In a linear vibratory feeder this part joins the spring leaves to the track. It swings ±0.13 mm at 100 Hz with about 0.8 kg in all, which makes 42 N. From the feeder's middle, two spring shoes below it have M4 threads at x −25 and 41, y ±5, and a magnet yoke has them at x −11.8, y ±14. A flat riser, x −48 to 53 and 45 mm wide, lies on top with M4 holes at x −38 and 22, y 1 and −14.5. An M4 earth screw enters from below at (0, −14), and the part must conduct to its neighbours. Side plates stand at y ±25.5; the counter mass rises to 3 mm below at its two ends only, and between them its floor lies 51 mm down. Twenty a year are needed.

Stiffness and low mass pull against each other here. A plate of aluminium 6061, 132 x 45 x 8 mm, weighs 0.13 kg. Between shoes 66 mm apart it has 48 x 69,000 x 1,920/66³ = 22,000 N/mm, so 0.8 kg in the middle would bend it at about 830 Hz, far above the drive.

The 45 mm width matches the riser and leaves 3 mm to each side plate. Because the riser lies flat on top, the six screws that go down into shoes and yoke are countersunk. The other five holes, for track, riser and earth wire, are M4 threads right through the 8 mm.

It is milled from a block, with a 3 mm chamfer under one end. Threads, countersinks and the earth lug's seat are masked when it is anodised, so that the current finds bare metal.

The model, in CadQuery:

```python
"""Carrier."""

import cadquery as cq

BOTH = (-1, 1)
CLEARANCE = {4: 4.5}
SUNK_HEAD = 2.24  # countersunk head over thread diameter, ISO 10642


def size(ends):
    return ends[1] - ends[0]


def middle(ends):
    return (ends[0] + ends[1]) / 2


SCREW_D = 4
BODY_W = 45
CARRIER_X, CARRIER_Z, CARRIER_CHAMFER = (-63, 69), (91, 99), 3
BLADES_X = (-28, 38)
SHOE_SCREWS_X = -3
SHOE_SCREWS_Y = 5
# the top shoes are turned over, so their screws lie on the other side of the blade's middle
TOP_SHOE_SCREWS = [(x - SHOE_SCREWS_X, j * SHOE_SCREWS_Y) for x in BLADES_X for j in BOTH]
COIL_X = (-1, 30)
LINEAR_GAP = 0.8
KEEPER_T = 6
KEEPER_X = (COIL_X[0] - LINEAR_GAP - KEEPER_T, COIL_X[0] - LINEAR_GAP)
YOKE_X = (KEEPER_X[0] - 8, KEEPER_X[0])
YOKE_SCREWS = [(middle(YOKE_X), j * 14) for j in BOTH]
BOND_SCREW = (0, -14)
TRACK_SCREWS_Y = 1
TRACK_SCREWS = [(x, TRACK_SCREWS_Y) for x in (-38, 22)]
RISER_SCREWS = [(x, -14.5) for x in (-38, 22)]

carrier = (
    cq.Workplane("XY", origin=(middle(CARRIER_X), 0, CARRIER_Z[0]))
    .box(size(CARRIER_X), BODY_W, size(CARRIER_Z), centered=(True, True, False))
    .edges("<X and <Z")
    .chamfer(CARRIER_CHAMFER)
)

# Clearance holes, countersunk from the top
carrier = (
    carrier.faces(">Z")
    .workplane(origin=(0, 0, 0))
    .pushPoints(TOP_SHOE_SCREWS + YOKE_SCREWS)
    .cskHole(CLEARANCE[SCREW_D], SUNK_HEAD * SCREW_D, 90)
)

# Threads through the plate
carrier = (
    carrier.faces(">Z")
    .workplane(origin=(0, 0, 0))
    .pushPoints(TRACK_SCREWS + RISER_SCREWS + [BOND_SCREW])
    .hole(SCREW_D)
)

result = carrier
```
